Keeps solder splashes and dropped parts off the rails and belt of a robot's sliding table. The table's carriage reaches round it on both sides. Heights are from the rail seats, widths from the centreline.

- End plates stand 534 mm apart; each offers two 3.4 mm holes at ±47, height 22. There is no support between them.
- Carriage: up to height 21 within ±42.5; from there to ±52, an arm from height 13 to 16.5 on each side; beyond ±52, up to height 21 again.
- Upright risers pass from ±53 outward; the table's underside is at height 29.
- The bed's walls stand below the arms, from ±47.5 to ±51, up to height 12.
- A 20 N push on the middle, as in wiping, must not press it onto the carriage.
- Hot solder drops, flux, wiping with solvent.
- 300 a year.

One constant section over 534 mm, carried only at its ends, asks for an extrusion. 6063 takes a fine section, and anodising stands up to flux and wiping.

The top is 3 mm thick and 102 mm wide, which leaves 1 mm to the carriage's raised edges and 2 mm to each riser. Its upper face at 26 stays 3 mm under the table, and its underside at 23 clears the carriage by 2 mm. The skirts reach down to 17.3, 0.8 mm above the carriage's arms, which leaves a slit of 5.3 mm over the bed's walls. What falls from above stays out, but a low, flat splash can still enter.

The skirts also give stiffness. They are 7.5 mm thick and bring the section to about 1,700 mm⁴. A 20 N push in the middle bends it 20 × 534³ / (48 × 70,000 × 1,700) = 0.53 mm. With 0.09 mm of its own sag, 0.18 mm remains over the arms, so the cover must be held up in the play of its screw holes while the screws are tightened. That gains 0.2 mm, but an extrusion's usual bow of 1 mm per metre is about 0.5 mm here and, if downward, would use up all 0.38 mm. So each cut length must be pressed until it lies on its skirts without rocking; a bow of up to 0.5 mm upward does no harm under the table.

That thickness also takes the end screws: two M3 threads, 8 mm deep, in each end. So nothing shows on top.

The part in CadQuery (millimetres):

```python
"""Y cover."""

import cadquery as cq


def both(half, middle=0):
    return middle - half, middle + half


def grid(us, vs):
    return [(u, v) for u in us for v in vs]


PITCH = {2: 0.4, 2.5: 0.45, 3: 0.5, 4: 0.7, 5: 0.8, 6: 1, 8: 1.25, 12: 1.75}
BASE_FRONT = -260
BASE_REAR = 274
Y_MID = -10
COVER_HALF = 51
COVER_TOP = 26
SKIRT = 17.3
Y_ENDS = (Y_MID - BASE_REAR, Y_MID - BASE_FRONT)
COVER_PORTS = grid(both(47), [22])


def handed(corners, side):
    return [(side * c[0], *c[1:]) for c in corners]


def symmetric(half):
    return half + handed(half, -1)[::-1]


def tap(size, depth):
    """A blind tapped hole along +x, drilled two pitches deeper than its thread."""
    d = round(size - PITCH[size] + 0.01, 1)
    bottom = depth + 2 * PITCH[size]
    return (
        cq.Workplane("XY")
        .polyline([(0, 0), (0, size / 2), (depth, size / 2), (depth, d / 2), (bottom, d / 2), (bottom + 0.3 * d, 0)])
        .close()
        .revolve(360, (0, 0, 0), (1, 0, 0))
    )


result = (
    cq.Workplane("YZ", origin=(Y_ENDS[0], 0, 0))
    .polyline(symmetric([(COVER_HALF, COVER_TOP), (COVER_HALF, SKIRT), (43.5, SKIRT), (43.5, COVER_TOP - 3)]))
    .close()
    .extrude(Y_ENDS[1] - Y_ENDS[0])
    .edges("|X").filter(lambda e: abs(e.Center().z - (COVER_TOP - 3)) < 0.01).fillet(1)
    .edges("|X and >Z").fillet(2.5)
    .edges("|X and <Z").fillet(0.5)
)

port = tap(3, 8)
for y, z in COVER_PORTS:
    result = result.cut(port.translate((Y_ENDS[0], y, z)))
    result = result.cut(port.mirror("YZ").translate((Y_ENDS[1], y, z)))
```
